- Short post that joins a tow tractor's handlebar to its turning shaft.
- Datum: top face of the foot plate, on the shaft's axis; x forward, y left (mm).
- Foot plate: 74 mm square.
- Handlebar's neck: a 10 mm plate on the centre line, meeting the post's rear face at x = -35, from 102 to 160 high.
- A 7 mm cable rises through the shaft's centre and must leave to the rear at y = 17, 152 high, through a grommet for a 14 mm hole in 3 mm sheet.
- Plastic shells around it leave a 71.2 mm square room under a 45° roof, 115 high in front and 186 behind; a 3 mm lid must fit too.
- Load: 300 N at the grips, 217 above the foot.
- Damp air; 60 a year.

Square tube gives a flat rear face for the neck and a hollow for the cable, and needs only a saw and a drill. The size taken is 70 × 70 × 3 mm in S235, which leaves 0.6 mm to the shells on each side and suits the grommet.

Strength does not decide it: 300 N × 0.217 m = 65 N m on a section modulus of 17,200 mm³ is under 4 MPa. The inside width of 64 mm is useful, because the cable can bend from the shaft to the rear wall without a kink.

The top is mitred at 45°, 110 mm high in front and 180 mm behind. That lies 4 mm under the shells' roof, enough for the 3 mm lid. The rear wall stays taller than the neck, so the neck is welded over its full height. The 14 mm cable hole starts 5 mm beside the neck plate and keeps clear of it.

The part in CadQuery (millimetres):

```python
"""Column. z counts from the ground under the tractor; the foot plate's top face is at z = 1070."""

import cadquery as cq

column_w, column_z, column_front_z, column_wall = 70, 1070, 1180, 3

column_cable_hole, column_cable_d = (-column_w / 2, 17, 1222), 14

bore = (
    cq.Workplane("XY", origin=(0, 0, column_z))
    .rect(column_w - 2 * column_wall, column_w - 2 * column_wall)
    .extrude(column_front_z + column_w - column_z)
    .edges("|Z")
    .fillet(column_wall)
)

cable_hole = (
    cq.Workplane("YZ", origin=column_cable_hole)
    .circle(column_cable_d / 2)
    .extrude(column_wall)
)

column = (
    cq.Workplane("XZ")
    .polyline([
        (-column_w / 2, column_z),
        (column_w / 2, column_z),
        (column_w / 2, column_front_z),
        (-column_w / 2, column_front_z + column_w),
    ])
    .close()
    .extrude(column_w / 2, both=True)
    .edges("|Z")
    .fillet(2 * column_wall)
    .cut(bore)
    .cut(cable_hole)
)

result = column
```
